A six-pole servo rotor has two rows of magnets, each on a steel hub of its own, and both hubs are to be made to one drawing, 800 a year. The hub is shrunk onto a shaft of 20.035 to 20.048 mm. It carries six loaf magnets with flat bases, 21 mm wide, 13.9 mm long and 5 mm thick in the middle, whose backs must lie on a 48.4 mm circle. Together the two hubs fill the 28 mm between two end rings. The rows must stand 10 degrees apart round the shaft, to smooth the torque. Each hub passes on half of the 6.4 Nm peak, at up to 4,500 rpm, and conducts the magnets' flux.

Six flat magnets ask for a hexagon, so I saw the hub from drawn hexagon bar, 40 mm across flats and 14 mm long. The free-cutting steel also conducts the flux.

On each flat a seat 21.1 mm wide is milled down to 19.2 mm from the axis. That puts the magnets' backs at 24.2 mm and leaves a low rib on either side, so a magnet can't creep round.

The stagger comes from two 3.1 mm pin holes at 15 mm radius, 5 degrees off the seats' middle. Turn the second hub over, pin the two together, and the rows stand 10 degrees apart.

The bore is 20 H7, at least 0.014 mm tight. About 50 MPa x 0.12 friction on 13 mm of length holds 49 Nm, against 3.2 Nm needed, so there is no key. Both ends of the bore have a 0.5 mm lead-in.

The part in build123d (millimetres):

```python
"""Rotor hub. Carries one row of magnets, each between two ribs. Two opposite pin holes lie half the stagger off the seats' middle; the second hub is turned over."""

from math import cos, hypot, radians, sin
from build123d import *

LEAD_IN = 0.5


def polar(r, angle):
    return r * cos(radians(angle)), r * sin(radians(angle))


SHEET_T = 0.5
SHEETS = 56
STACK_L = SHEETS * SHEET_T
HUB_SEAT_D = 20
POLES, STAGGER, ROTOR_HUB_AF, MAGNET_SEAT_AT, MAGNET_PLAY = 6, 10, 40, 19.2, 0.1
MAGNET_W = 21
HUB_PIN_HOLE = 3.1
HUB_PIN_AT = 15
ROW_L = STACK_L / 2
HUB_PIN_ANGLE = 180 / POLES - STAGGER / 2


def corners(points):
    """A turned outline with its chamfers worked out, as (diameter, z)."""
    out = []
    for k, (d, z, *size) in enumerate(points):
        if not size:
            out.append((d, z))
            continue
        for d2, z2, *_ in (points[k - 1], points[(k + 1) % len(points)]):
            share = size[0] / hypot((d2 - d) / 2, z2 - z)
            out.append((d + (d2 - d) * share, z + (z2 - z) * share))
    return out


def half_section(points):
    with BuildSketch(Plane.XZ) as sketch:
        with BuildLine():
            Polyline([(d / 2, z) for d, z in corners(points)], close=True)
        make_face()
    return sketch.sketch


HUB_BORE = [(HUB_SEAT_D + 2 * LEAD_IN, ROW_L), (HUB_SEAT_D, ROW_L - LEAD_IN), (HUB_SEAT_D, LEAD_IN), (HUB_SEAT_D + 2 * LEAD_IN, 0)]
HUB_PIN_POINTS = [polar(side * HUB_PIN_AT, HUB_PIN_ANGLE) for side in (-1, 1)]

with BuildPart() as hub:
    with BuildSketch():
        RegularPolygon(ROTOR_HUB_AF / 2, POLES, major_radius=False)
        with PolarLocations(MAGNET_SEAT_AT, POLES, 180 / POLES):
            Rectangle(ROTOR_HUB_AF / 2, MAGNET_W + MAGNET_PLAY, align=(Align.MIN, Align.CENTER), mode=Mode.SUBTRACT)
    extrude(amount=ROW_L)
    revolve(half_section([(0, ROW_L), *HUB_BORE, (0, 0)]), Axis.Z, mode=Mode.SUBTRACT)
    with Locations([(x, y, ROW_L) for x, y in HUB_PIN_POINTS]):
        Hole(HUB_PIN_HOLE / 2)

result = hub.part
```
